Customers who buy our dispensing cell often want one more thing on the tool bar later, such as a camera, a sensor or a small valve. Please design the fixing point for it. One goes at each end of the bar, so 40 a year.

The bar's front face is flat and 60 mm high. Datum: the middle of its height, 9 mm in from the end. There are M5 threads 20 mm above and below this point. The nearest tool begins 13 mm inward of the datum, and nothing should stand out past the bar's end.

Allow for 0.5 kg, with its weight up to 60 mm in front of the bar. The added device should be held by a single M6 screw, and fitting it must not disturb the bar's other tools.

The load is light: 5 N at 60 mm is 0.3 N m, shared by two screws 40 mm apart. So the room decides the shape. At 18 mm wide the block ends flush with the bar and stays 4 mm from the next tool.

It is 12 mm thick, which gives the M6 thread in the middle its full 12 mm. The two M5 cap screws sink 5.4 mm, so their heads stay below the face and the added device can lie flat on it. The block is 72 mm high and passes the bar by 6 mm at top and bottom.

It is milled from 6061 flat bar in two set-ups, with 4 mm corners, and anodised. Nothing on it needs a tight fit, because the device is aligned when it is taught.

The model, in build123d:

```python
"""Spare mount."""

from build123d import *

RIGHT = (1, 0, 0)
BACK = (0, 1, 0)
FRONT = (0, -1, 0)
UP = (0, 0, 1)
CUT = Mode.SUBTRACT
ORIGIN = [(0, 0, 0)]
CLEAR = {3: 3.4, 4: 4.5, 5: 5.5, 6: 6.6, 8: 9}
COUNTERBORE = {3: 6, 4: 8, 5: 10}
SPARE_W = 18
SPARE_H = 72
SPARE_PITCH = 40


def at(point, way=UP, across=None):
    """A place whose z points that way."""
    return Plane(origin=point, x_dir=across or (BACK if abs(way[0]) == 1 else RIGHT), z_dir=way).location


def span(size, middle=0):
    return middle - size / 2, middle + size / 2


def block(xs, ys, zs, mode=Mode.ADD, r=0, along="z"):
    """A rectangle, with corners of radius r, extruded along one axis."""
    (x0, x1), (y0, y1), (z0, z1) = sorted(xs), sorted(ys), sorted(zs)
    middle = ((x0 + x1) / 2, (y0 + y1) / 2, (z0 + z1) / 2)
    way, w, h, length = {"z": (UP, x1 - x0, y1 - y0, z1 - z0), "y": (FRONT, x1 - x0, z1 - z0, y1 - y0), "x": (RIGHT, y1 - y0, z1 - z0, x1 - x0)}[along]
    with BuildSketch(Plane(at(middle, way)).offset(-length / 2)) as outline:
        RectangleRounded(w, h, r) if r else Rectangle(w, h)
    extrude(outline.sketch, amount=length, dir=way, mode=mode)


def rods(points, way, d, length, mode=Mode.ADD):
    with Locations(*[at(p, way) for p in points]):
        Cylinder(d / 2, length, align=(Align.CENTER, Align.CENTER, Align.MIN), mode=mode)


def holes(points, way, d, depth):
    rods(points, way, d, depth, CUT)


def counterbored(points, way, m, depth, sink):
    holes(points, way, CLEAR[m], depth)
    holes(points, way, COUNTERBORE[m], sink)


with BuildPart() as mount:
    block(span(SPARE_W), (-12, 0), span(SPARE_H), r=4, along="y")
    counterbored([(0, -12, z) for z in span(SPARE_PITCH)], BACK, 5, 12, 5.4)
    holes(ORIGIN, FRONT, 6, 12)

result = mount.part
```
